We need the curved wall of a small centrifugal blower, two per air shower, 600 a year. It gathers the air from the wheel and leads it up to the outlet.

Datum is the shaft, seen from the inlet; x right, z up, in mm.
- Wheel: 210 in diameter, 2800 rpm anticlockwise. It delivers 520 m³/h.
- Two flat steel side walls close the casing, with their inner faces 140 apart.
- Outlet: a flat flange at z = 222.3, with an opening from x = 30 to 122 over the full 140.
- Room: a filter at x = −134 and a cabinet wall at x = 146.8. Leave a few millimetres to both, since the blower moves on rubber mounts.

The air is at −5 to 45 °C and up to 85% humidity. It passes an H13 filter after the blower, and nobody wipes this part.

The casing has to widen in the direction of rotation, because more air joins at every blade. From the tongue beside the outlet the gap to the wheel grows from 9 mm to 11 at the top, 17 at the left, 25 at the bottom and 30 at the right.

Four arcs, of 100, 119, 124 and 131 mm radius, approximate the spiral and need only simple bending. The wall reaches 123 mm to the left and 136 mm to the right, which leaves about 11 mm on each side for the side walls' edges and for movement.

The tongue is a tight fold with a 3 mm inside radius. It turns most of the air into the outlet instead of letting it go round again. The last 15 mm stand upright and meet the flange squarely. Through 92 × 140 mm the air leaves at 0.144 / 0.0129 = 11 m/s.

It is one strip of 1.21 mm DC01, laser cut, bent and welded to the side walls. Zinc plating after welding is enough against damp air, as the filter follows downstream.

The model, in OpenSCAD:

```openscad
// Scroll wrap.

$fn = 360;

SKIN = 1.21;
STIFF = 1.52;
LOW_SEAM = 600;
MID_RAIL = 60;
FAN_DECK_Z = LOW_SEAM - MID_RAIL / 2;
FAN_AT = [152, -22, 300];  // the edges of the casing's side walls stand 8.5 from the filter and 8 from the cabinet wall; the blower rocks by 0.9 and its bolts float by 1.5
SCROLL_W = 140;
OUTLET_X = [30, 122];
OUTLET_NECK = 15;
CONNECTOR_H = 45;
OUTLET_Z = FAN_DECK_Z - SKIN - CONNECTOR_H - STIFF - FAN_AT[2];
SPIRAL = [[143, -130, 131], [-122, -130, 124], [-122, 116, 119], [33, 116, 100], [71, 89, 3]];

function unit(v) = v / norm(v);
function flat(c) = [c[0], c[1]];

// The points of a corner that is rounded by a radius.
function rounded(before, point, after, radius) =
    radius == 0 ? [point] :
    let (
        back = unit(before - point),
        on = unit(after - point),
        half = acos(back * on) / 2,
        centre = point + unit(back + on) * radius / sin(half),
        start = point + back * radius / tan(half) - centre,
        from = atan2(start[1], start[0]),
        sweep = (180 - 2 * half) * sign(cross(-back, on)),
        steps = max(2, ceil($fn * abs(sweep) / 360))
    )
    [for (i = [0 : steps]) centre + radius * [cos(from + sweep * i / steps), sin(from + sweep * i / steps)]];

// A closed outline through [u, v, radius].
module outline(corners) {
    n = len(corners);
    polygon([
        for (k = [0 : n - 1])
            each rounded(flat(corners[(k + n - 1) % n]), flat(corners[k]), flat(corners[(k + 1) % n]), corners[k][2])
    ]);
}

// The section of a sheet that lies on the left of a path. Inside radii are t, or a corner's third number.
module folded(path, t) {
    last = len(path) - 1;
    ways = [for (k = [0 : last - 1]) unit(flat(path[k + 1]) - flat(path[k]))];
    sides = [
        for (k = [0 : last])
            let (
                point = flat(path[k]),
                a = ways[max(k - 1, 0)],
                b = ways[min(k, last - 1)],
                across = point + [-a[1] - b[1], a[0] + b[0]] * t / (1 + a * b),
                inside = len(path[k]) > 2 ? path[k][2] : t,
                turn = cross(a, b),
                radii = abs(turn) < 1e-9 ? [0, 0] : turn > 0 ? [inside + t, inside] : [inside, inside + t]
            )
            [[point[0], point[1], radii[0]], [across[0], across[1], radii[1]]]
    ];
    outline([
        for (k = [0 : last]) sides[k][0],
        for (k = [last : -1 : 0]) sides[k][1]
    ]);
}

module scroll_wrap() {
    left = OUTLET_X[0];
    right = OUTLET_X[1];
    neck = OUTLET_Z - OUTLET_NECK;
    rotate([90, 0, 0])
        linear_extrude(height = SCROLL_W)
            folded([[right, OUTLET_Z], [right, neck], each SPIRAL, [left, neck], [left, OUTLET_Z]], SKIN);
}

scroll_wrap();
```
